We need a propeller for a toy quadcopter that turns anticlockwise seen from above: 200,000 a year. At 5,500 rpm it should lift 0.5 N for at most 5 mN m.

Heights are from the top of the adapter that drives it.

- Adapter: from a 5.6 mm collar at -10.4 up to 0. It is 4.6 mm round with flats 3.8 mm apart at the collar and narrows by 0.6° a side, to 4.4 and 3.6 mm at the top. It has a pilot hole in its top for a 1.7 x 5 mm tapping screw with a 3.2 mm head.
- A motor turret rises beside the hub to -4.6. It starts 4.8 mm from the axis and ends 16.6 mm from it.
- The next rotor's axis is 160 mm away. An optional guard has its rim 78.8 mm from the axis, and it gives when pushed.
- A decorative cap, 9 mm across, hides the screw. Its bore is 5.6 mm and 4.7 mm deep, with a groove 0.15 mm deep about 3.5 to 4 mm above its rim. A fingernail must be able to lift it off.

Children will fly it into walls and hands.

The blades will hit things, so they are moulded in PP, which bends and springs back. Their long edges are rounded to 0.25 mm.

A radius of 71 mm leaves 18 mm to the next propeller's circle and nearly 8 mm to the guard. The blade is widest, 17 mm, at radius 24. Pitch falls from 21° near the root to 10° at the tip, because the tip moves faster, and thickness falls from 2 to 0.8 mm. The lift is to be tested.

Beside the turret the hub is only a 6.6 mm sleeve, 1.5 mm clear. It widens to 9.4 mm above the turret's top. The sleeve's flats take the torque along 10 mm of adapter. A 1.2 mm floor takes the screw, whose head sits in a 3.7 mm well.

Round the well stands a 5.6 mm seat for the cap, slit into four fingers with a 0.15 mm ring. The fingers spring inward, so the cap clicks on and off. A groove under its rim takes a nail.

CAD program (build123d, mm):

```python
"""Anticlockwise propeller. z = 0 lies 22.5 below the top of the adapter."""

from math import radians, tan
from build123d import *

ANTICLOCKWISE = 1
DRAFT, RIB_DRAFT = 1, 0.6
PLAY = 0.1  # between sleeve and adapter, half of it on each side
CLEAR_D = 1.9
WELL_D = 3.7
TOWER_TOP = 10
BUSH_FLANGE = 0.5
END_FLOAT = 0.3  # end play of the shaft that carries the adapter
ADAPTER_Z, ADAPTER_TOP = TOWER_TOP + BUSH_FLANGE + END_FLOAT / 2, 22.5
ADAPTER_D = 4.6
ADAPTER_FLATS = 3.8
COLLAR_L = 1.4
PROP_R, BLADE_Z, TIP_HALF, TIP_CORNER = 71, 23, 5.1, 2.5
BLADE_PLAN = [(2, 3.6), (8, 4.9), (13, 6.6), (18, 8), (24, 8.6), (32, 8.3)]  # radius, half chord
BLADE_SECTIONS = [(1, 5.5, 16, 2), (15, 8.6, 21, 1.5), (29, 9.6, 19, 1.2), (43, 8.6, 15, 1), (57, 7.2, 12, 0.9), (72, 5.8, 10, 0.8)]  # radius, half width, pitch angle, thickness
BLADE_EDGE, BLADE_ROUND, CAMBER = 0.6, 0.25, 0.05
HUB_D, HUB_Z, HUB_TOP, HUB_FLOOR, SLEEVE_D = 9.4, 20, 25.5, 1.2, 6.6
CAP_SEAT_D, CAP_SEAT_L, CAP_SLIT = 5.6, 4.5, 1
NAIL_GROOVE_D, NAIL_GROOVE_H = 7.2, 0.7  # under the cap's rim
CAP_RING, CAP_RING_AT, CAP_RAMP = 0.15, 3.7, 0.5  # as deep as the cap can be stripped off its core
ABOVE = (Align.CENTER, Align.CENTER, Align.MIN)


def posts(points, d, tip, root, draft=DRAFT, mode=Mode.ADD, plane=Plane.XY):
    """Round bosses or holes of diameter d at the height tip, which widen toward root by their draft."""
    height = abs(tip - root)
    radii = (d / 2 + height * tan(radians(draft)), d / 2)
    with Locations(*[plane.location * Pos(x, y, min(tip, root)) for x, y in points]):
        if draft:
            Cone(*(radii if root < tip else radii[::-1]), height, align=ABOVE, mode=mode)
        else:
            Cylinder(d / 2, height, align=ABOVE, mode=mode)


def turned(profile, axis=Axis.Z, mode=Mode.ADD):
    """Revolves a polygon given in the XZ plane."""
    with BuildSketch(Plane.XZ) as section:
        with BuildLine():
            Polyline(profile, close=True)
        make_face()
    revolve(section.sketch, axis, mode=mode)


def two_flats(grow=0):
    with BuildSketch() as section:
        Circle(ADAPTER_D / 2 + grow)
        Rectangle(2 * ADAPTER_D, ADAPTER_FLATS + 2 * grow, mode=Mode.INTERSECT)
    return section.sketch


def camber_line(section, hand, face=0):
    """Control points of a blade section's mean line (face 0), top (1) or underside (-1); the leading edge is the high one."""
    r, half, angle, thickness = section
    rise, bow = hand * half * tan(radians(angle)), 2 * half * CAMBER
    ends = BLADE_Z - bow / 2 + face * BLADE_EDGE / 2
    return [(r, -half, ends - rise), (r, 0, ends + 2 * bow + face * (thickness - BLADE_EDGE)), (r, half, ends + rise)]


def blade_section(section, hand):
    top, under = camber_line(section, hand, 1), camber_line(section, hand, -1)
    return Face(Wire([Edge.make_bezier(*top), Edge.make_line(top[-1], under[-1]), Edge.make_bezier(*under[::-1]), Edge.make_line(under[0], top[0])]))


hand = ANTICLOCKWISE

sleeve_z, floor, groove = ADAPTER_Z + COLLAR_L + 0.2, ADAPTER_TOP + HUB_FLOOR, HUB_TOP - NAIL_GROOVE_H
seat, ring = CAP_SEAT_D / 2, HUB_TOP + CAP_RING_AT  # the cap clicks over a ring
with BuildPart() as blade:
    loft([blade_section(section, hand) for section in BLADE_SECTIONS])
    with BuildSketch() as plan:
        with BuildLine():
            Spline(BLADE_PLAN, tangents=[(1, 0.15), (PROP_R - BLADE_PLAN[-1][0], TIP_HALF - BLADE_PLAN[-1][1])])
            Line(BLADE_PLAN[-1], (PROP_R, TIP_HALF))
            mirror(about=Plane.XZ)
            for r, half in (BLADE_PLAN[0], (PROP_R, TIP_HALF)):
                Line((r, -half), (r, half))
        make_face()
        fillet(plan.vertices().group_by(Axis.X)[-1], TIP_CORNER)
    extrude(amount=2 * BLADE_Z, dir=(0, 0, 1), mode=Mode.INTERSECT)
    fillet(blade.faces().sort_by(SortBy.AREA)[-2:].edges().filter_by(lambda edge: edge.center().X > HUB_D / 2), BLADE_ROUND)  # no edge that cuts
with BuildPart() as prop:
    turned([(0, sleeve_z), (SLEEVE_D / 2 - 0.1, sleeve_z), (SLEEVE_D / 2, HUB_Z - 1), (HUB_D / 2 - 0.15, HUB_Z), (HUB_D / 2, BLADE_Z),
            (HUB_D / 2 - 0.1, groove), (NAIL_GROOVE_D / 2, groove), (NAIL_GROOVE_D / 2, HUB_TOP), (seat, HUB_TOP),
            (seat, ring - 0.2 - CAP_RAMP), (seat + CAP_RING, ring - 0.2), (seat + CAP_RING, ring),
            (seat - 0.2, HUB_TOP + CAP_SEAT_L), (0, HUB_TOP + CAP_SEAT_L)])
    with PolarLocations(0, 2):
        add(blade.part)
    with BuildSketch(Plane.XY.offset(sleeve_z)):
        add(two_flats(PLAY / 2))
    extrude(amount=ADAPTER_TOP - sleeve_z, taper=RIB_DRAFT, mode=Mode.SUBTRACT)
    posts([(0, 0)], WELL_D, floor, HUB_TOP + CAP_SEAT_L, RIB_DRAFT, Mode.SUBTRACT)
    posts([(0, 0)], CLEAR_D, ADAPTER_TOP, floor, 0, Mode.SUBTRACT)
    for angle in (45, 135):  # slit into four long fingers, the seat lets the cap go at some 6 N
        with BuildSketch(Plane.XY.offset(HUB_TOP + CAP_SEAT_L)):
            Rectangle(HUB_D, CAP_SLIT, rotation=angle)
        extrude(amount=CAP_SEAT_L, dir=(0, 0, -1), taper=DRAFT, mode=Mode.SUBTRACT)

result = prop.part
```
